Half of a drone's 50 kg slung load hangs from the middle of this rail.

- It spans two 20 mm cross tubes, whose axes lie 246.1 mm either side of its middle, at the same height.
- Clamps on those tubes take a 20 mm round end. They have vertical pegs of 4.6 mm, from above and below, at 224.1 mm from the middle.
- The sling ends in a shackle, 24 mm between its jaws, with a 6 mm pin, which has to stay at the middle to keep the drone balanced.
- Pull: 245 N in hover, 490 N at full thrust.
- Yearly need: 600. The rail gets wet and dirty and is knocked by loads.

A round 20 mm end is given, and the load sits at mid-span, the worst place. At full thrust the moment is 490 N x 0.492 m / 4 = 60 N m.

I take 6061 tube with a 3 mm wall. With the pin's hole it keeps about 582 mm³, so the stress is 104 MPa. The heavier wall also gives the shackle pin more to bear on and stands knocks better.

The 6.6 mm hole for the pin is drilled level, through the sides. There it lies at mid-height, where bending stresses the tube least. A vertical hole would cut the top and bottom.

The rail is sawn 470 mm long, so its ends stop 1 mm short of the cross tubes. Holes of 5 mm near the ends take the clamps' pegs, which stop it from sliding or turning. It is anodised.

The part in FreeCAD (millimetres):

```python
"""Cargo rail."""

import math
import FreeCAD as App
import Part
from FreeCAD import Vector


def sin(angle):
    return math.sin(math.radians(angle))


def cos(angle):
    return math.cos(math.radians(angle))


CLEAR = {3: 3.4, 4: 4.5, 5: 5.5, 6: 6.6}
UP = Vector(0, 0, 1)
BOTH = (1, -1)
AXIS_Z = 560
BEAM_H = 60
RAKE = 18
LEG_TOP = Vector(152.5, 160, AXIS_Z - BEAM_H / 2)
SKID_X = 229
BOOT_D = 42
SPLAY = math.degrees(math.atan2(SKID_X - LEG_TOP.x, LEG_TOP.z - BOOT_D / 2))
LEG_WAY = Vector(cos(RAKE) * sin(SPLAY), sin(RAKE), -cos(RAKE) * cos(SPLAY))
TIE_D = 20
RAIL_WALL = 3
TIE_Z = 268
TIE_AT = LEG_TOP + LEG_WAY * ((TIE_Z - LEG_TOP.z) / LEG_WAY.z)
RAIL_HALF = round(TIE_AT.y - 11)
PEG_HOLE = 5
PEG_INSET = 10
RAIL_TEE_BRANCH = 32


def tube(d, bore, length):
    start = Vector(-length / 2, 0, 0)
    along = Vector(1, 0, 0)
    outer = Part.makeCylinder(d / 2, length, start, along)
    return outer.cut(Part.makeCylinder(bore / 2, length, start, along))


def across_tie(x, out, d):
    return Part.makeCylinder(d / 2, TIE_D + 2, Vector(x, 0, 0) - out * (TIE_D / 2 + 1), out)


RAIL_HOLES = [across_tie(side * (TIE_AT.y - RAIL_TEE_BRANCH + PEG_INSET), UP, PEG_HOLE) for side in BOTH]
RAIL_HOLES += [across_tie(0, Vector(0, 1, 0), CLEAR[6])]  # for the pin of the sling's shackle, which keeps the load centred

rail = tube(TIE_D, TIE_D - 2 * RAIL_WALL, 2 * RAIL_HALF)
for hole in RAIL_HOLES:
    rail = rail.cut(hole)

result = rail
Part.show(result)
```
